Fixed core of an outer-rotor motor that hangs under a drone's arm and drives a propeller below it. Datum: the underside of the housing's floor, measured downwards.

- Floor: 3 mm thick, with a 28 mm hole and four M4 clearance holes on a 40 mm circle. Screws are M4 x 10, from above.
- Stator: 30 mm bore, from 11 to 31 mm, bonded on. Its windings begin at 28 mm radius and stand up to 4 mm above it.
- Shaft: 12 mm, in two 12 x 24 x 6 mm bearings. Its collar pushes up on the lower bearing at 33 mm. A retainer 3 mm above the datum presses a 1 mm wave washer on the upper bearing.
- Loads: 132 N of lift, 5.5 N m of torque.
- Rain and spray mist. 2,000 a year.

Nearly every face is round and must run true with the bearings, so the part is turned from 6061-T6. The four M4 holes are then drilled and tapped, and the part is anodised with its fits masked.

The neighbours place the bearings: one ends at 33 mm, the other starts 2 mm above the datum, inside the pilot. That puts their centres 29 mm apart. Their seats are 23.99 mm, a press fit for the outer rings. Between them the bore narrows to 21 mm, and this step takes the lift from the lower bearing.

A 50 mm flange, 10 mm thick, bears on the floor. It stays 3 mm inside the windings and gives each M4 screw 7 mm of thread. A 36 mm shoulder sets the stator's height.

The stem is 29.94 mm, which leaves room for adhesive. Peak torque shears the bond by 5,500/15/1,885 mm² = 0.2 MPa.

The model, in OpenSCAD:

```openscad
// Motor base. z points up; the datum, the underside of the housing's floor, lies at z = -4.

$fn = 192;

LEAD_IN = 0.4;
SLIP = 0.05;
BOND = 0.06;
POD_FLOOR = -4;
BEARING_D = 24;
BEARING_W = 6;
BEARING_SEAT = BEARING_D - 0.01;
BASE_TOP = -2;
BASE_BOTTOM = -37;
BASE_D = 50;
BASE_FLANGE_Z = -14;
BASE_PILOT = 28;
BASE_PCD = 40;
BASE_WAIST = 21;
BASE_SHOULDER = 36;
STATOR_BORE = 30;
STATOR_TOP = -15;
eps = 0.01;

// The point a given distance from p towards q.
function toward(p, q, distance) = p + distance * (q - p) / norm(q - p);

// A half section with the corners of those numbers broken.
function chamfered(points, corners, by = LEAD_IN) =
    let (n = len(points))
    [for (k = [0 : n - 1])
        each len(search(k, corners)) > 0
            ? [for (j = [k + n - 1, k + 1]) toward(points[k], points[j % n], by)]
            : [points[k]]];

// A round boss or hole from start to end along z.
module rod(d, start, end) {
    translate([0, 0, start])
        cylinder(d = d, h = end - start);
}

BASE_SECTION = chamfered([
    [BEARING_SEAT / 2, BASE_TOP],
    [(BASE_PILOT - SLIP) / 2, BASE_TOP],
    [(BASE_PILOT - SLIP) / 2, POD_FLOOR],
    [BASE_D / 2, POD_FLOOR],
    [BASE_D / 2, BASE_FLANGE_Z],
    [BASE_SHOULDER / 2, BASE_FLANGE_Z],
    [BASE_SHOULDER / 2, STATOR_TOP],
    [(STATOR_BORE - BOND) / 2, STATOR_TOP],
    [(STATOR_BORE - BOND) / 2, BASE_BOTTOM],
    [BEARING_SEAT / 2, BASE_BOTTOM],
    [BEARING_SEAT / 2, BASE_BOTTOM + BEARING_W],
    [BASE_WAIST / 2, BASE_BOTTOM + BEARING_W],
    [BASE_WAIST / 2, BASE_TOP - BEARING_W],
    [BEARING_SEAT / 2, BASE_TOP - BEARING_W]
], [0, 1, 3, 4, 8, 9]);

difference() {
    rotate_extrude()
        polygon(BASE_SECTION);
    for (angle = [45, 135, 225, 315])
        rotate([0, 0, angle])
            translate([BASE_PCD / 2, 0, 0])
                rod(4, STATOR_TOP, POD_FLOOR + eps);
}
```
